Cover for the lower tail of a delivery robot. It keeps spray and hands out, follows a given curved skin and comes off for repair. 20 a year, no tooling.

Datum: x rearward from the body's middle, z up from the road, y to the left when looking rearward.
- Skin on the centre line: x 260 at z 75, 306 at z 265. Lower edge z 62.
- Seams: upper panel at z 265.5; side covers from x 219.5 at that height, leaning 18 degrees inward going down, with the corner rounded to a radius of 36. All must overlap against rain.
- Floor plate, top at z 66: M4 screws from below at (195, ±130).
- Bulkhead face at x 229: 7 mm holes at y ±76, z 195.
- A bumper base, 126 wide, covers the middle; its posts and its sunken back pass through within y ±58.3 above z 142.
- Caster housing about x 180: radius 110.5 up to z 62.5, then domed to z 135.
- Road sensor, 12 mm barrel, at y -90, z 100, aimed at the road at x 390, y 0.

A double-curved wall with posts, feet and a slanted sleeve would need slides in a mould. At 20 a year it is printed in PA12 powder and painted.

The wall is 3 mm. Along the seams it thickens to 5.5 and carries a tongue, 2.2 thick, that reaches 6.6 mm behind the neighbours with 0.3 mm of play. Spray can't pass straight through.

Two feet, 11 mm high, stand on the floor plate with holes for M4 inserts. Two 14 mm posts reach the bulkhead, where 6 mm pegs drop into the 7 mm holes. The panel is thus pushed on along x and held by two screws from below. The upper panel, side covers and bumper base lap over it: they go on after it and come off before it.

The middle is open to y ±59 from z 140 up, hidden under the bumper base. The lower edge is notched round the caster housing with 0.5 mm to spare. The sensor sits in a 12.3 mm bore, printed at its aiming angle.

The model, in build123d:

```python
"""Rear lower panel, drawn on the brief's datum; the result is then turned as it lies in the sintering chamber."""

import math
from functools import cache
from build123d import *

def sin(a):
    return math.sin(math.radians(a))


def cos(a):
    return math.cos(math.radians(a))


def tan(a):
    return math.tan(math.radians(a))


WHEEL_D = 275
AXLE_X, AXLE_Z = 148, WHEEL_D / 2
SHELL_BOTTOM = 62
SHELL_TOP = 418.5
RIM_TOP = 420
SHELL_ROWS = [(56, 246, 165.5, 4.3), (75, 260, 178, 4.3), (100, 274.5, 190.5, 4.25), (150, 291, 204, 4.2), (210, 301, 210.5, 4.15),
              (270, 306, 215, 4.15), (330, 307, 216.5, 4.15), (375, 300.5, 212.5, 4.15), (400, 291, 204.5, 4.15), (424, 274.5, 189, 4.15)]
WALL = 3
SEAM = 0.8
LIP, LIP_PLAY, LIP_DEPTH = 7, 0.3, 5.5  # tongue behind each seam
WAIST_Z, SKIRT_Z, SEAM_TIP_X = 265.5, 135, 274
CHEEK_X, CHEEK_LEAN, CHEEK_R, BROW_ANGLE = 219.5, 18, 36, 46
ARCH_R, ARCH_FLOOR, ARCH_COVE, ARCH_EDGE = 156, 179, 17, 3
HUB_HOLE_R = 64
PLINTH_HOLE_R = 59
PLINTH_HOLE_Z = 140
FACET_Y, FACET_Z, FACET_SLOPE, FACET_BLEND, PANE_T = 204, 392, 40, 8, 3
REAR_DROP = ((-90, 100), (390, 0))
DROP_SENSOR = (12, 30)
DROP_RECESS = 5.5
REAR_NEST = (69, 256, 0)
FLOOR_T = 4
BULKHEAD_T = 4
FLOOR_TOP = SHELL_BOTTOM + FLOOR_T
FRAME_END = 225
CASTER_X = -180
CASTER_D = 125
CASTER_TRAIL = 38
WELL_R = CASTER_D / 2 + 7.5
WELL_WALL = 2.5
WELL_PLAY = 0.5
PEG_D = 6
LOWER_PEGS = [(y, 195) for y in (-76, 76)]
END_LUG = (195, 130)
LUG_H = 11
BOSS_D = 14
UP = (Align.CENTER, Align.CENTER, Align.MIN)
DOWN = (Align.CENTER, Align.CENTER, Align.MAX)
FAR = 400
SIDES = (1, -1)


def at(point, way=(0, 0, 1), x=None):
    """A place whose z points along way."""
    return Plane(point, x_dir=x or ((0, 1, 0) if abs(way[0]) > 0.9 else (1, 0, 0)), z_dir=way).location


def on_face(z, spots, down=False):
    return [at((x, y, z), (0, 0, -1 if down else 1)) for x, y in spots]


def block(x0, x1, y0, y1, z0, z1, mode=Mode.ADD):
    with Locations(((x0 + x1) / 2, (y0 + y1) / 2, (z0 + z1) / 2)):
        Box(abs(x1 - x0), abs(y1 - y0), abs(z1 - z0), mode=mode)


def drill(places, d, depth):
    """Flat-ended holes that go down from each place."""
    with Locations(*places):
        Cylinder(d / 2, depth, align=DOWN, mode=Mode.SUBTRACT)


def spin(points, mode=Mode.ADD, arc=360):
    """Revolves a half section (radius, z) about z."""
    with BuildSketch(Plane.XZ) as section:
        Polygon(*points, align=None)
    revolve(section.sketch, Axis.Z, arc, mode=mode)


def row_at(rows, z):
    """Half length, half width and fullness at height z, on a fair curve through the rows."""
    steps = [b[0] - a[0] for a, b in zip(rows, rows[1:])]
    k = min(max(sum(r[0] <= z for r in rows) - 1, 0), len(steps) - 1)
    t, h, out = (z - rows[k][0]) / steps[k], steps[k], []
    for c in (1, 2, 3):
        rates = [(b[c] - a[c]) / s for a, b, s in zip(rows, rows[1:], steps)]
        inner = [(p * j + q * i) / (i + j) for p, q, i, j in zip(rates, rates[1:], steps, steps[1:])]
        slopes = [2 * rates[0] - inner[0], *inner, 2 * rates[-1] - inner[-1]]
        out.append((1 + 2 * t) * (1 - t) ** 2 * rows[k][c] + t * (1 - t) ** 2 * h * slopes[k] + t * t * (3 - 2 * t) * rows[k + 1][c] + t * t * (t - 1) * h * slopes[k + 1])
    return out


def on_skin(rows, z, angle):
    a, b, n = row_at(rows, z)
    r = (abs(cos(angle)) ** n + abs(sin(angle)) ** n) ** (-1 / n)
    return Vector(a * r * cos(angle), b * r * sin(angle), z)


def skin_x(y, z):
    """How far rearward the shell's skin lies at y and z."""
    a, b, n = row_at(SHELL_ROWS, z)
    return a * (1 - abs(y / b) ** n) ** (1 / n)


def skin_slopes(rows, z, angle):
    """The skin's rise for each mm of height, and its outward normal."""
    along = on_skin(rows, z, angle + 0.1) - on_skin(rows, z, angle - 0.1)
    rise = (on_skin(rows, z + 0.05, angle) - on_skin(rows, z - 0.05, angle)) * 10
    return rise, along.cross(rise).normalized()


def plan(rows, z, inset=0, drop=0):
    """The closed outline, at height z - drop, of the face that lies inset under the skin."""
    points = []
    for angle in range(0, 360, 9):
        rise, normal = skin_slopes(rows, z, angle)
        point = on_skin(rows, z, angle) - normal * inset
        points.append(point + rise * (z - drop - point.Z))
    return Wire([Edge.make_spline(points, periodic=True, parameters=list(range(len(points) + 1)))])


@cache
def skin(inset):
    """The shell's plain body, or one that lies inset under it."""
    return Solid.make_loft([plan(SHELL_ROWS, z, inset) for z in (56, 76, 100, 128, 158, 190, 222, 254, 286, 318, 349, 378, 403, 424)])


def facet(side, depth=0):
    """The sloping flat that carries the window and the lamps: x runs down the slope, y along the robot."""
    normal = Vector(0, side * sin(FACET_SLOPE), cos(FACET_SLOPE))
    return Plane(Vector(0, side * FACET_Y, FACET_Z) - normal * depth, x_dir=(0, side * cos(FACET_SLOPE), -sin(FACET_SLOPE)), z_dir=normal)


def under_window(edge):
    middle = edge @ 0.5
    return middle.Z < FACET_Z and any(abs(facet(side).to_local_coords(middle).Z) < 0.01 for side in SIDES)


def on_arch(edge):
    spots = [edge @ t for t in (0.2, 0.5, 0.8)]
    return edge.geom_type == GeomType.BSPLINE and all(math.hypot(p.X - AXLE_X, p.Z - AXLE_Z) < ARCH_R + 0.1 and p.Z > SHELL_BOTTOM for p in spots)


@cache
def hull(inset, arches):
    """The shell's body, inset under the skin, with the lamp facets, and the wheel arches on the sides named."""
    with BuildPart() as body:
        add(skin(inset))
        with Locations(*[facet(side, inset + PANE_T * bool(inset)) for side in SIDES]):
            Box(200, 2 * FAR, 60, align=UP, mode=Mode.SUBTRACT)
        if not inset:
            fillet(body.edges().filter_by(under_window), FACET_BLEND)
        for side in arches:
            with BuildPart(mode=Mode.SUBTRACT) as arch:
                with Locations(at((AXLE_X, side * (ARCH_FLOOR - inset), AXLE_Z), (0, side, 0), (1, 0, -1))):
                    Cylinder(ARCH_R + inset, 80, align=UP)
                fillet(arch.edges().filter_by(GeomType.CIRCLE).sort_by(Axis.Y)[0 if side > 0 else -1], ARCH_COVE + inset)
        if arches and not inset:
            fillet(body.edges().filter_by(on_arch), ARCH_EDGE)
    return body.part


def cheek_x(z):
    return CHEEK_X - (WAIST_Z - z) * tan(CHEEK_LEAN)


def brow_x(z):
    return SEAM_TIP_X - (z - WAIST_Z) / tan(BROW_ANGLE)


def zone(name, grow):
    """A panel's outline seen from the side (x, z), grown all round."""
    low, high = SHELL_BOTTOM - 30, RIM_TOP + 30
    half = {"lower": [(cheek_x(low), low), (FAR, low), (FAR, WAIST_Z), (CHEEK_X, WAIST_Z)],
            "upper": [(SEAM_TIP_X, WAIST_Z), (FAR, WAIST_Z), (FAR, high), (brow_x(high), high)],
            "skirt": [(cheek_x(low), low), (cheek_x(SKIRT_Z), SKIRT_Z)],
            "side": [(cheek_x(SKIRT_Z), SKIRT_Z), (CHEEK_X, WAIST_Z), (SEAM_TIP_X, WAIST_Z), (brow_x(high), high)]}[name]
    with BuildSketch() as outline:
        Polygon(*half, *([(-x, z) for x, z in half[::-1]] if name in ("skirt", "side") else []), align=None)
        if cheeks := [v for v in outline.vertices() if abs(abs(v.X) - CHEEK_X) < 0.01]:
            fillet(cheeks, CHEEK_R)
        offset(amount=grow, kind=Kind.INTERSECTION)
    return outline.sketch


def across(sketch, y0):
    """A side view drawn out across the robot, from y0 to beyond its left side."""
    with BuildPart() as prism:
        with BuildSketch(Plane.XZ.offset(-y0)):
            add(sketch)
        extrude(amount=y0 - FAR)
    return prism.part


def panel_wall(name, arches, y0, lip_box=None):
    """The wall of one panel. lip_box (x0, x1, z0, z1) holds the stretch of its edge that carries a tongue for its neighbours."""
    own = zone(name, -SEAM / 2)
    with BuildPart() as wall:
        add(hull(0, arches))
        add(hull(LIP_DEPTH if lip_box else WALL, arches), mode=Mode.SUBTRACT)
        if lip_box:
            x0, x1, z0, z1 = lip_box
            window = Face.make_rect(x1 - x0, z1 - z0, Plane(((x0 + x1) / 2, (z0 + z1) / 2)))
            band = Sketch((zone(name, LIP) - zone(name, -LIP) & window).faces())
            add(across(own + band, y0), mode=Mode.INTERSECT)
            add((across(zone(name, 2) - band, y0 - 1) & hull(WALL, arches)).solids(), mode=Mode.SUBTRACT)
            beyond = Sketch((zone(name, LIP + 1) - own).faces())
            add((across(beyond, y0 - 1) - hull(WALL + LIP_PLAY, arches)).solids(), mode=Mode.SUBTRACT)
        else:
            add(across(own, y0), mode=Mode.INTERSECT)
        block(-FAR, FAR, -FAR, FAR, SHELL_BOTTOM, SHELL_TOP, Mode.INTERSECT)
        if arches:
            with Locations(at((AXLE_X, 0, AXLE_Z), (0, 1, 0))):
                Cylinder(HUB_HOLE_R, 2 * FAR, mode=Mode.SUBTRACT)
    return wall.part


def pegs(spots, arches):
    """Posts that reach from the bulkhead to the panel's wall, each with a peg."""
    with BuildPart() as posts:
        with Locations(*on_bulkhead(spots)):
            Cylinder(BOSS_D / 2, 100, align=DOWN)
        add(hull(WALL / 2, arches), mode=Mode.INTERSECT)
        peg_tips(spots)
    return posts.part


def peg_tips(spots):
    with Locations(*on_bulkhead(spots)):
        add(turned((0, 0), (PEG_D, 0), (PEG_D, BULKHEAD_T + 1), (PEG_D - 3, BULKHEAD_T + 4), (0, BULKHEAD_T + 4)))


def lugs(spots, way, arches):
    """Feet that lie on the floor plate and reach along way to the panel's wall."""
    with BuildPart() as feet:
        for x, y in spots:
            with Locations(at((x, y, FLOOR_TOP), x=way) * Pos(-5, 0)):
                Box(60, 16, LUG_H, align=(Align.MIN, Align.CENTER, Align.MIN))
        add(hull(WALL / 2, arches), mode=Mode.INTERSECT)
        insert_holes(on_face(FLOOR_TOP, spots, down=True))
    return feet.part


def insert_holes(places):
    drill(places, 5, 9.5)


def nested(shape, turn):
    """A panel as it lies in the sintering chamber."""
    with BuildPart() as laid:
        add(shape, rotation=turn)
    return laid.part


def on_bulkhead(spots):
    """Places on the bulkhead's outer face; z points into the robot."""
    return [at((FRAME_END + BULKHEAD_T, y, z), (-1, 0, 0)) for y, z in spots]


def drop_place(drop, side=1):
    """The face of a drop sensor, just under the skin; it looks along z, and y points down."""
    (y, z), (spot_x, spot_y) = drop
    eye = Vector(skin_x(y, z), side * y, z)
    way = (Vector(spot_x, side * spot_y) - eye).normalized()
    return at(eye - way * DROP_RECESS, way, way.cross(Vector(0, 0, 1)))


def drop_mount(place):
    """A sleeve behind the skin, and its bore."""
    with BuildPart(mode=Mode.PRIVATE) as tube:
        with Locations(place):
            Cylinder(DROP_SENSOR[0] / 2 + WALL, DROP_SENSOR[1])
        add(skin(WALL / 2), mode=Mode.INTERSECT)
    add(tube.part)
    with Locations(place):
        Cylinder(DROP_SENSOR[0] / 2 + 0.15, 1.5 * DROP_SENSOR[1], mode=Mode.SUBTRACT)


@cache
def well_room(grow):
    """The room in which the caster's wheel swings, grown all round, about the swivel's axis."""
    r, axle = WELL_R + grow, CASTER_D / 2
    with BuildPart() as room:
        with BuildSketch(Plane.XZ):
            with BuildLine():
                Polyline((CASTER_TRAIL, axle + r), (0, axle + r), (0, 0), (CASTER_TRAIL + r, 0), (CASTER_TRAIL + r, axle))
                CenterArc((CASTER_TRAIL, axle), r, 0, 90)
            make_face()
        revolve(axis=Axis.Z)
    return room.part


def well_notch():
    """Cuts the panel round the caster housing. CASTER_X is counted forward, so its sign is turned here."""
    with Locations(Pos(-CASTER_X, 0, 0) * Rot(0, 0, 180)):
        add(well_room(WELL_WALL + WELL_PLAY), mode=Mode.SUBTRACT)


def lower_end(arches):
    with BuildPart() as panel:
        add(panel_wall("lower", arches, -FAR, (0, FAR - 20, FLOOR_TOP + 2, FAR)))
        with BuildSketch(Plane.YZ.offset(FRAME_END)):  # opening behind the plinth
            panel_outline(-PLINTH_HOLE_R, PLINTH_HOLE_R, PLINTH_HOLE_Z, FAR, 8)
        extrude(amount=100, mode=Mode.SUBTRACT)
        add(pegs(LOWER_PEGS, arches))
        add(lugs([(END_LUG[0], side * END_LUG[1]) for side in SIDES], (1, 0, 0), arches))
    return panel.part


def panel_outline(x0, x1, y0, y1, corner, mode=Mode.ADD):
    with Locations(((x0 + x1) / 2, (y0 + y1) / 2)):
        RectangleRounded(x1 - x0, y1 - y0, corner, mode=mode)


@cache
def turned(*points):
    """A round part from the corners (diameter, z) of its section."""
    with BuildPart() as part:
        spin([(d / 2, z) for d, z in points])
    return part.part


with BuildPart() as panel:
    add(lower_end(()))
    drop_mount(drop_place(REAR_DROP))
    well_notch()

result = nested(panel.part, REAR_NEST)
```
